- The pivot on which a cart's whole steering axle tilts, ±1.5°, thousands of times a shift.
- Datum: the middle of the clevis, along the pivot axis.
- Clevis: two cheeks, each from 75 to 98 either side of the datum, with 50 mm bores in line.
- Axle: two bronze bushes, 50 mm bore, each seated from 15 to 65 either side, with a flange that reaches to 74.7. They turn on the pin and are greased from between them.
- Keeper: a plate 8 thick on the outer face of one cheek, from 98 to 106. Its straight edge lies 17.2 from the axis. It must stop the pin from turning and from sliding out.
- Load: 24 kN downward at worst, shared by both bushes.
- The pin is pushed in from one side on the bench.
- One per cart, 40 a year.

Each cheek takes 12 kN, 46.5 mm from the middle of its bush's seat. That makes 558 N m, or 46 MPa in a 50 mm pin. The bushes see 24,000 / (2 × 50 × 50) = 4.8 MPa, low enough for slow, greased rocking.

I turn it to 49.92, so it slides through all four bores by hand. It is 222 long and stands 22 proud at the keeper's end and 4 at the other.

A flat-bottomed slot, 8.4 wide and 8 deep, takes the keeper's edge. One slot locks both turning and sliding. It lies at the cheek's outer face, outside the loaded length, so it doesn't weaken the pin. Behind it 13.7 of full section remains to hold the keeper.

The material is 42CrMo4, quenched and tempered. That alone leaves it at about 30 HRC, so it is nitrided once the turning and the slot are done, for a hard-wearing surface of about 55 HRC under the bushes. Nitriding adds only a hundredth or two to the diameter, so the pin still slides in. It is oiled.

CAD program (build123d, mm):

```python
"""Rocker pin."""

import math
from build123d import *

def both(size):
    return (-size, size)


PIN_D = 50
CLEVIS_L = 196
PIN_X = (-CLEVIS_L / 2 - 22, CLEVIS_L / 2 + 4)
KEEPER_T = 8
KEEPER_BITE = 8


def span(ends):
    return ends[1] - ends[0]


def middle(ends):
    return (ends[0] + ends[1]) / 2


def block(xs, ys, zs, mode=Mode.ADD):
    with Locations((middle(xs), middle(ys), middle(zs))):
        Box(abs(span(xs)), abs(span(ys)), abs(span(zs)), mode=mode)


def chamfered(points):
    """A profile of (radius, z) corners; a third number is that corner's chamfer."""
    out = []
    for k, (r, z, *edge) in enumerate(points):
        for r2, z2, *_ in (points[k - 1], points[(k + 1) % len(points)]) if edge else ():
            share = edge[0] / math.hypot(r2 - r, z2 - z)
            out.append((r + (r2 - r) * share, z + (z2 - z) * share))
        out += [] if edge else [(r, z)]
    return out


def turn(points, mode=Mode.ADD):
    with BuildSketch(Plane.XZ) as profile:
        Polygon(*chamfered(points), align=None)
    revolve(profile.sketch, Axis.Z, mode=mode)


PIN_PROFILE = [(0, PIN_X[0]), (PIN_D / 2 - 0.04, PIN_X[0], 1), (PIN_D / 2 - 0.04, PIN_X[1], 2), (0, PIN_X[1])]
PIN_SLOT = (-CLEVIS_L / 2 - KEEPER_T - 0.3, -CLEVIS_L / 2 + 0.1)

with BuildPart() as p:
    turn(PIN_PROFILE)
    block(both(PIN_D), (-PIN_D, KEEPER_BITE - PIN_D / 2), PIN_SLOT, Mode.SUBTRACT)

result = p.part
```
